Background: a drone's camera bracket tilts between two side plates, and two M2 × 6 screws on each side lock it. They need something to pull on from the inside, where no spanner fits.

- The screws are parallel and 4.8 mm apart. They pass a 2 mm side plate and then the bracket's 1.2 mm aluminium ear.
- In the ear, one screw has a 2.2 mm round hole. The other runs in a curved slot 2.2 mm wide, which the part has to bridge.
- The ear is 11 mm wide and swings up to 16° about the first screw while the part stays still. It ends 3 mm beyond that screw; on the other side its bend starts 8.8 mm away.
- Each screw pulls with about 150 N and is loosened and tightened often.
- The part must not turn with the screws.
- 2,000 a year.

One piece with both threads can't turn: each screw holds it while the other is driven. So no spanner is needed inside.

It is mild steel, because M2 threads in aluminium would soon wear with frequent resetting. The blank is laser-cut from 2 mm sheet, then drilled, tapped and blackened. At 2 mm there are five turns of thread, and the screw's end stands 0.8 mm proud (6 − 2 − 1.2 − 2).

The outline is a slot shape, 9.8 × 5 mm, with the threads at the centres of its round ends. The 5 mm width leaves 1.5 mm of steel round each thread. The ear's slot runs across the part, whose length bridges it: along the middle it rests on 1.4 mm of the ear beyond the slot (2.5 − 1.1) and on 2.6 mm between the slot and the first screw's hole (4.8 − 1.1 − 1.1). The ends reach 2.5 mm past the screws. That keeps the part within the ear's tip and 1.5 mm short of the bend, and being round they keep at least that distance as the ear swings.

The model, in build123d:

```python
"""Nut plate. Both screws of one side draw it against the bracket's ear, which is so clamped to the side plate."""

from build123d import *

GRID_PITCH = (4, 4.8)
LOCK_R = GRID_PITCH[1]  # between the two screws: one step of the side plate's grid of holes
NUT_PLATE_W, NUT_PLATE_T = 5, 2
NUT_PLATE_HOLES = [(side * LOCK_R / 2, 0) for side in (1, -1)]

with BuildPart() as plate:
    with BuildSketch():
        SlotCenterToCenter(LOCK_R, NUT_PLATE_W)
    extrude(amount=NUT_PLATE_T)
    with Locations(*NUT_PLATE_HOLES):
        Hole(1)  # tapped M2

result = plate.part
```
